The video antenna hangs under one arm of a drone and needs a holder: one per aircraft, 100 a year.

The arm is a 35 mm tube with a 1 mm wall, curved upward on a radius of 950 mm where the holder sits. It must not be drilled there. The holder slides on from the arm's end and is then fixed.

The antenna is a whip 215 mm long, weighing 15 g, with a 12 mm screw-on plug. It mates with a right-angle SMA jack: a 7 mm cube with a 6.35 mm thread, 11 mm long, pointing down. The jack's lead leaves toward the hub through a ferrule 3.5 mm across and 8 mm long. A nut holds the jack from below and needs a floor 2.5 mm thick.

The jack mustn't turn when the whip is screwed on by hand. Expect rain, sun and steady vibration from the rotor.

A square pocket, a lead slot and a split ring in one small part, 100 times a year, call for printing. PA12 is tough enough to flex when the ring is pinched.

The ring is a sleeve 32 mm long with a 3.85 mm wall. Over that length the curved arm departs from straight by 32²/(8 x 950) = 0.13 mm, and the 35.3 mm bore has 0.15 mm of room each side for it. A 3 mm slit runs along the underside, and one M3 screw through two lugs closes it, so the arm stays undrilled here.

The antenna's boss is 14 mm across and ends 27 mm below the arm's axis. It stands 11 mm to one side, clear of the slit, and 13 mm along from the lugs. Its 7.3 mm square pocket keeps the jack from turning. The pocket opens into the bore, so the jack goes in from inside, and the arm then covers it.

The model, in CadQuery:

```python
"""Arm clamp. A slit sleeve on the rear left arm, with the video antenna's boss beside its lugs."""

import cadquery as cq

M3_CLEAR = 3.4
ARM_D = 35
RING_W = 14
RING_T = 4
RING_PLAY = 0.3
RING_SLIT = 3
LUG_L = 9
LUG_T = 4
SMA_D = 6.35
JACK_BODY = 7
JACK_FLOOR = 2.5
FERRULE_D = 3.5
FERRULE_L = 8
VIDEO_CLAMP_L = 32
VIDEO_OFFSET = 11
VIDEO_SHIFT = 6.5
VIDEO_BOSS = 27


def pinch_lugs(radius, side):
    """Two lugs on the top (1) or the underside (-1) of a ring; the slit and screw hole that go through them."""
    level = side * (radius + RING_T + LUG_L / 2 - 1)
    lugs = (
        cq.Workplane("XY", origin=(0, 0, level - side * RING_T / 2))
        .box(RING_W, 2 * LUG_T + RING_SLIT, LUG_L + RING_T)
        .edges("|Y")
        .edges(">Z" if side > 0 else "<Z")
        .fillet(3)
    )
    screw = cq.Workplane("XZ", origin=(0, 2 * LUG_T, level)).circle(M3_CLEAR / 2).extrude(4 * LUG_T)
    cuts = (
        cq.Workplane("XY", origin=(0, 0, level))
        .box(4 * RING_W, RING_SLIT, 2 * LUG_L + 2 * RING_T)
        .union(screw)
    )
    return lugs, cuts


def jack_room():
    """A square pocket for an SMA jack, open to the ring's bore, with a slot for its lead. The origin lies on the boss's end."""
    tall = 3 * JACK_BODY
    slot_l = JACK_BODY / 2 + FERRULE_L + 1
    pocket = (
        cq.Workplane("XY", origin=(0, 0, JACK_FLOOR))
        .rect(JACK_BODY + RING_PLAY, JACK_BODY + RING_PLAY)
        .extrude(tall)
    )
    slot = (
        cq.Workplane("XY", origin=(-slot_l / 2, 0, JACK_FLOOR))
        .rect(slot_l, FERRULE_D + 0.5)
        .extrude(tall)
    )
    return cq.Workplane("XY").circle((SMA_D + RING_PLAY) / 2).extrude(JACK_FLOOR).union(pocket).union(slot)


lugs, cuts = pinch_lugs(ARM_D / 2, -1)
boss = (
    cq.Workplane("XY", origin=(VIDEO_SHIFT, VIDEO_OFFSET, -VIDEO_BOSS))
    .circle(RING_W / 2)
    .extrude(VIDEO_BOSS)
)
bore = (
    cq.Workplane("YZ", origin=(-VIDEO_CLAMP_L, 0, 0))
    .circle((ARM_D + RING_PLAY) / 2)
    .extrude(2 * VIDEO_CLAMP_L)
)

clamp = (
    cq.Workplane("YZ", origin=(-VIDEO_CLAMP_L / 2, 0, 0))
    .circle(ARM_D / 2 + RING_T)
    .extrude(VIDEO_CLAMP_L)
    .edges("%CIRCLE")
    .chamfer(RING_T / 2)
    .union(lugs.translate((-VIDEO_SHIFT, 0, 0)))
    .union(boss)
    .cut(bore)
)
clamp = (
    clamp.faces("<X or >X")
    .edges(cq.selectors.RadiusNthSelector(0))
    .chamfer(0.6)
    .cut(cuts.translate((-VIDEO_SHIFT, 0, 0)))
    .cut(jack_room().translate((VIDEO_SHIFT, VIDEO_OFFSET, -VIDEO_BOSS)))
)

result = clamp
```
